A floor robot moving at 0.3 m/s sweeps its edges with a brush on an upright spindle at 160 rpm; the left and right ones turn opposite ways. This hub holds bought nylon tufts, 64 mm long, 4.4 wide at the root and 1.6 thick, which must touch the floor 84 mm from the axis. The spindle ends in a 4 mm square, 11.5 to 17 mm above the floor, with an M2 thread for a screw with a 4 mm head. Above is a hollow dish: 19.5 mm high out to 13 mm from the axis, curving down to 9 mm at a radius of 29.7. Peak torque is 0.12 N m. Hair and grit are everywhere, and owners replace the brush. Plan on 120,000 a year.

Tufts that are glued or stapled can pull out in a rug, so I mould the hub round their roots. PA6 suits the nylon tufts and stands the knocks on the arms.

Three arms give eight sweeps a second, one for every 38 mm of travel; two would leave 56. The hub is symmetrical, so one piece serves both directions. Each arm droops from the hub to a tip at 27.3 mm radius and grips about 7 mm of tuft. The tuft leaves at 6.85 degrees, which brings it from 8.6 mm down to the floor at its tip. The arm's end clears the dish by about 1.4 mm.

The middle is a cup cored from above, to keep walls even round the socket. The socket is 4.15 mm square and 5.5 deep. The screw's head sinks into a recess below, clear of the floor.

CAD program (build123d, mm):

```python
"""Brush hub."""

import math
from build123d import *

DRAFT = 1.0
BRUSH_REACH = 84
TUFT_ROOT, TUFT_DROOP = (20, 8.6), 6.85


def disc(d, *at):
    with BuildSketch() as s:
        with Locations(*(at or [(0, 0)])):
            Circle(d / 2)
    return s.sketch


def rect(x0, x1, y0, y1, r=0):
    with BuildSketch() as s:
        with Locations(((x0 + x1) / 2, (y0 + y1) / 2)):
            RectangleRounded(abs(x1 - x0), abs(y1 - y0), r) if r else Rectangle(abs(x1 - x0), abs(y1 - y0))
    return s.sketch


def figure(points, r=0):
    with BuildSketch() as s:
        Polygon(*points, align=None)
        if r:
            fillet(s.vertices(), r)
    return s.sketch


def prism(sketch, z0, z1, draft=DRAFT, plane=Plane.XY):
    """The sketch at z0, extruded to z1 and narrowing by the draft on its way."""
    with BuildPart() as p:
        extrude(sketch, amount=abs(z1 - z0), taper=draft)
    solid = p.part if z1 > z0 else p.part.mirror(Plane.XY)
    return solid.moved(plane.location * Location((0, 0, z0)))


def boss(sketch, z0, z1, draft=DRAFT, plane=Plane.XY):
    add(prism(sketch, z0, z1, draft, plane))


def pocket(sketch, z0, z1, draft=DRAFT, plane=Plane.XY):
    add(prism(sketch, z0, z1, draft, plane), mode=Mode.SUBTRACT)


def trim(sketch, z0, z1, draft=DRAFT, plane=Plane.XY):
    add(prism(sketch, z0, z1, draft, plane), mode=Mode.INTERSECT)


def holes(d, z0, z1, *at):
    pocket(disc(d, *at), z0, z1, 0)


def turned(points, at=(0, 0), arc=360, blend=0):
    """A profile of (radius, z) revolved about an upright axis; a part of a turn is centred on +x, and a blend rounds the second corner."""
    with BuildPart() as p:
        with BuildSketch(Plane.XZ.rotated((0, 0, -arc / 2 if arc < 360 else 0))) as s:
            Polygon(*points, align=None)
            if blend:
                fillet(s.vertices().sort_by_distance((*points[1], 0))[0], blend)
        revolve(axis=Axis.Z, revolution_arc=arc)
    return p.part.moved(Location(at))


def capped(line):
    """A line of (radius, z), closed to the axis at both ends."""
    return [(0, line[0][1]), *line, (0, line[-1][1])]


def regular(across_flats, sides):
    with BuildSketch() as s:
        RegularPolygon(across_flats / 2, sides, major_radius=False, rotation=180 / sides)
    return s.sketch


TUFTS = [Location((0, 0, 0), (0, 0, a)) * Location((TUFT_ROOT[0], 0, TUFT_ROOT[1]), (0, TUFT_DROOP, 0)) for a in (0, 120, 240)]


def make_tuft():
    """Nylon bristles, fanned out along +x, straight as they lie on the floor; free, they curve down."""
    length, root, tip, strands = (BRUSH_REACH - TUFT_ROOT[0]) / math.cos(math.radians(TUFT_DROOP)), 2.2, 6.2, 8
    edge = [(0, -root), (8, -root)]
    for k in range(strands):
        y0, y1 = (tip * (2 * (k + f) / strands - 1) for f in (0.1, 0.9))
        reach = length - 0.8 * (k % 2)
        edge += [(reach, y0), (reach, y1)]
        if k < strands - 1:
            edge.append((26 + 6 * (k % 2), 3.7 * (2 * (k + 1) / strands - 1)))
    with BuildPart() as p:
        boss(figure([*edge, (8, root), (0, root)]), -0.8, 0.8, 0)
    return p.part


ARM_LINE = [(9, 17), (13, 16.4), (17, 13.4), (20, 10.8), (27.3, 9.8)]

with BuildPart() as arm:
    boss(figure([*ARM_LINE, (27, 5.7), (19, 6.7), (15.5, 10), (12.5, 12.4), (9, 13)]), -5, 5, 0, Plane.XZ)
    trim(rect(8, 30, -4, 4), 17.5, 5, 2)
with BuildPart() as p:
    add(turned(capped([(6.5, 7), (9.5, 8), (11.6, 10.3), (12.4, 13), (12.5, 16.5)])))
    with PolarLocations(0, 3):
        add(arm.part)
    add(turned([(4.7, 9.2), (8.4, 9.6), (10, 11.2), (10.6, 13.3), (10.8, 18), (4.4, 18)]), mode=Mode.SUBTRACT)
    boss(disc(8.6), 16, 17)
    pocket(regular(4.15, 4), 17, 11.5, 0.55)
    pocket(regular(5.6, 4), 7, 9.8, 2)
    holes(2.2, 7, 12)
    with Locations(*TUFTS):
        add(make_tuft(), mode=Mode.SUBTRACT)
    with PolarLocations(0, 3):
        pocket(rect(21.8, 24.2, -1.2, 1.2), 5, 8.2, 2)  # a window under each tuft

result = p.part
```
